Each fork of a pallet stacker is a thin folded channel that needs a backbone. Four spars, two in each fork, carry 13.7 kN together, centred 600 ahead of the fork face. Design the outermost one.

Datum: x forward from the fork face, z up from the fork's top.
- Channel: 1,150 long, 60 high, 6 thick, inner bends of 9. Its top corner is cut away from x = 0 to 360, where the spar may rise to z = 0.
- Carriage plate: 20 thick, front face at x = 0, from z = -6 to 470. It stands against the spar's inner side.
- The mast passes behind, at x = -50.
- The tip must enter a pallet easily.
- The pallet may stop short of the face, but by no more than 60.
- Constant load cycles; 120 a year.

The heel, where fork turns into upright, decides this part. I cut blade and shank as one L from 25 mm S355 by laser, so no weld crosses the heel.

Each spar carries 3.4 kN. Just above the heel the shank is 62 deep, with a modulus of 16,000 mm³: 3.4 kN x 614 mm gives 131 MPa. An inner radius of 40 limits the rise at the corner. It starts 57 ahead of the face, so a pallet stops there, within the 60 allowed. The shank's front slopes from x = 20 at the heel back to 0 at z = 260, which adds depth where the moment is not yet shared with the carriage plate.

The blade is flush with the fork's top to x = 290. Then it drops to z = -15, under the channel's bends. From x = 950 its underside rises toward the tip. The back stays at x = -45, 5 off the mast. Two holes of 10 go through the shank.

The model, in CadQuery:

```python
"""Outer spar. Blade and shank are one plate, with a dressed radius between them, so that no cross weld carries the heel."""

import cadquery as cq

FORK_TOP = 345
FORK = (1150, 190, 60)
FORK_T = 6
FORK_R = 9
FORK_TAPER = 200
SPAR_T = 25
HEEL_W = 45
CARRIAGE_TOP = 815
HEEL_R = 40
HEEL_L = 360
HAUNCH = (20, 260)
EDGE_BREAK = 0.3  # on cut edges that a hand meets


def blade():
    """The corners of a spar's blade, from its underside round the tip. Toward the heel it rises flush with the fork's top."""
    top, length = -FORK_T - FORK_R, FORK[0]
    return [(length - FORK_TAPER, -FORK[2]), (length - 70, top - 14), (length - 70, top), (HEEL_L - 40, top, 20), (HEEL_L - 70, 0, 20)]


high = CARRIAGE_TOP - FORK_TOP
# corners (x, z) or (x, z, radius)
corners = [(-HEEL_W, -FORK[2], 6), *blade(), (HAUNCH[0], 0, HEEL_R), (0, HAUNCH[1]), (0, high), (-20, high, 20), (-HEEL_W, high - 50, 60)]

spar = cq.Workplane("XZ").polyline([c[:2] for c in corners]).close().extrude(SPAR_T / 2, both=True)
for x, z, radius in (c for c in corners if len(c) > 2):
    spar = spar.edges("|Y").edges(cq.selectors.NearestToPointSelector((x, 0, z))).fillet(radius)

# the outline is chamfered on both faces, the screw holes stay sharp
spar = spar.faces("|Y").edges().chamfer(EDGE_BREAK)
screw_holes = (
    cq.Workplane("XZ")
    .pushPoints([(-HEEL_W / 2 - 5, z) for z in (143, 342)])
    .circle(10 / 2)
    .extrude(SPAR_T, both=True)
)

result = spar.cut(screw_holes)
```
